The radio sits on the robot's deck in a square aluminium tube, 176 long and 82.5 inside, with a 3.04 mm plate over each open end. Your part holds the two plates on, one in each corner; that makes 120 a year.

Measured from the tube's centre, the plates have 4.5 mm holes at ±37.2 both ways. The radio stands on the tube's floor and reaches 30 to each side of the centre. One plate carries the stop button, and somebody will tug at it: allow 200 N, shared by the four corners. Either plate has to come off alone for service, and it may be opened often. It's damp but not wet inside.

The tube's wall is too thin to take a screw in its end, so I run a bar from plate to plate and put a thread in each end of it. Either plate then comes off by itself.

The hole centres lie 4.1 mm from the tube's walls, so nothing thicker than about 8.1 mm fits. Bright 6061-T6 rod of 7.94 mm is a stock size that goes in as it is and still clears the radio by 3 mm. The corner keeps it in line while the first screw finds its thread.

The bar is sawn to the tube's 176 mm and tapped M4 at both ends. A 10 mm screw through the plate engages 7 mm of thread, 1.7 diameters, which suits aluminium that is opened often. The 50 N per bar is nothing to it.

The part in FreeCAD (millimetres):

```python
"""Tie bar, standing on z = 0 about its own axis.

TIE_SPOTS are measured from the tube's centre; the last call shifts them so that one corner falls on the bar's axis, and the other three miss the bar.
"""

import FreeCAD as App
import Part
from FreeCAD import Vector

PITCH = {3: 0.5, 4: 0.7, 5: 0.8, 6: 1.0, 8: 1.25, 10: 1.5, 12: 1.5}  # ISO 261
FLIP = App.Rotation(Vector(1, 0, 0), 180)


class Screws:
    """A pattern of like screws. Each seat lies under a head, with z pointing out of the work; grip is the clamped length."""

    def __init__(self, m, length, grip, seats):
        self.m = m
        self.length = length
        self.grip = grip
        self.seats = seats


def spots(points, z, down=False):
    return [App.Placement(Vector(x, y, z), FLIP if down else App.Rotation()) for x, y in points]


def within(place, seats):
    return [place * seat for seat in seats]


SHEET_T = 3.04
RADIO_LENGTH = 176
TIE_D, TIE_SPOTS = 7.938, [(x, y) for x in (-37.2, 37.2) for y in (-37.2, 37.2)]
TIE_SCREWS = Screws(4, 10, SHEET_T, spots(TIE_SPOTS, -SHEET_T, down=True) + spots(TIE_SPOTS, RADIO_LENGTH + SHEET_T))


def drill(shape, seats, d, top, bottom):
    """Holes along each seat's axis, between two heights above it."""
    for seat in seats:
        hole = Part.makeCylinder(d / 2, top - bottom)
        hole.Placement = seat * App.Placement(Vector(0, 0, bottom), App.Rotation())
        shape = shape.cut(hole)
    return shape


def tap(shape, screws, at):
    """Threads for a pattern: blind with room for the tap and its drill."""
    seats, pitch = within(at, screws.seats), PITCH[screws.m]
    shape = drill(shape, seats, screws.m, 0.5 - screws.grip, -screws.length - 1.6 * pitch)
    return drill(shape, seats, round(screws.m - pitch + 0.01, 1), -screws.length, -screws.length - 3.4 * pitch)


bar = Part.makeCylinder(TIE_D / 2, RADIO_LENGTH)
bar = tap(bar, TIE_SCREWS, App.Placement(Vector(*TIE_SPOTS[0], 0), App.Rotation()))

result = bar
Part.show(result)
```
